A burette's stopcock needs a rotor that always joins the suction passage below to the pump above, and opens a third way to the spout in front or, after half a turn, to the return behind. Along its horizontal axis, from the plane of these four 2.5 mm passages, the housing's bore tapers 1 in 5, is 12 mm across at 0 and bears from -6 to +10 mm; a knob with a 9 mm socket, flats 6.4 mm apart and a 2 mm cross pin at +28.5 mm grips it from +25 to +37 mm. At the thin end a washer with a 6.7 x 8.2 mm hole, from -15.3 to -16.5 mm, has to turn with it, and an M8 x 1.25 nut from -20 mm outward pulls with 60 N through an O-ring. It turns with up to 380 N mm, meets ethanol, dilute acid and alkali at 2.5 bar, and is steamed at 121 °C; 3,000 a year.

PTFE resists all the reagents and turns in its bore without grease, which would get into the sample. It can't be injection moulded, so the plug is turned from rod. Taper and thread are cut in one chucking, which keeps the nut's pull in line with the taper.

The taper runs from 10.8 to 14 mm across over 16 mm. That leaves at least 4.7 mm of sealing face on each side of the ports. The 60 N keep it seated: 2.5 bar in a 2.5 mm port pushes sideways with only 1.2 N.

A 2.5 mm hole goes straight through, and a branch meets it in the middle. After half a turn the through hole lines up again, while the branch faces the other way.

Flats 6.5 mm apart drive the washer at one end and take the knob at the other. Those for the washer run 0.8 mm further in than its seat, so it can follow as the taper is drawn in. In the M8 thread's core the pull is 60 / 33 = 1.8 MPa.

CAD program (OpenSCAD, mm):

```openscad
// Plug.

$fn = 96;

eps = 0.01;

PLUG_D = 12;
TAPER = 0.2;
PLUG_HALF = 15.3;
TAPER_FROM = -6;
TAPER_TO = 10;
PASSAGE = 2.5;
STEM_D = 9;
STEM_END = 37;
STEM_FLATS = 25;
STEM_AF = 6.5;
STEM_PIN = 28.5;
COCK_M = 8;
COCK_END = 30.3;
COCK_FLATS = 0.8 - PLUG_HALF;

function plug_r(x) = (PLUG_D + TAPER * min(x, TAPER_TO)) / 2;

// [x, radius] along the plug
PLUG_SIDE = [
    [-COCK_END, COCK_M / 2 - 0.8],
    [0.8 - COCK_END, COCK_M / 2],
    [TAPER_FROM, COCK_M / 2],
    for (x = [TAPER_FROM, TAPER_TO, PLUG_HALF + 1]) [x, plug_r(x)],
    [PLUG_HALF + 1, STEM_D / 2],
    [STEM_END - 0.5, STEM_D / 2],
    [STEM_END, STEM_D / 2 - 0.5]
];
PIN_D = 2;
PIN_HOLE = PIN_D - 0.02;

// A solid turned about the x axis from [x, radius] points.
module turned(side) {
    rotate([0, 90, 0])
        rotate_extrude()
            polygon([for (p = side) [p[1], p[0]]]);
}

// Cutters for a pair of flats, STEM_AF apart, between two x positions.
module flats(from, to) {
    for (s = [0, 1])
        mirror([0, s, 0])
            translate([from, STEM_AF / 2, -STEM_D])
                cube([to - from, STEM_D - STEM_AF / 2, 2 * STEM_D]);
}

difference() {
    turned([[-COCK_END, 0], each PLUG_SIDE, [STEM_END, 0]]);

    // for knob and washer
    flats(STEM_FLATS, STEM_END + eps);
    flats(-COCK_END - eps, COCK_FLATS);

    // T-port: suction to cylinder, and a branch to one outlet
    cylinder(d = PASSAGE, h = 2 * PLUG_D, center = true);
    rotate([90, 0, 0])
        cylinder(d = PASSAGE, h = PLUG_D);

    translate([STEM_PIN, 0, 0])
        cylinder(d = PIN_HOLE, h = 2 * STEM_D, center = true);
}
```
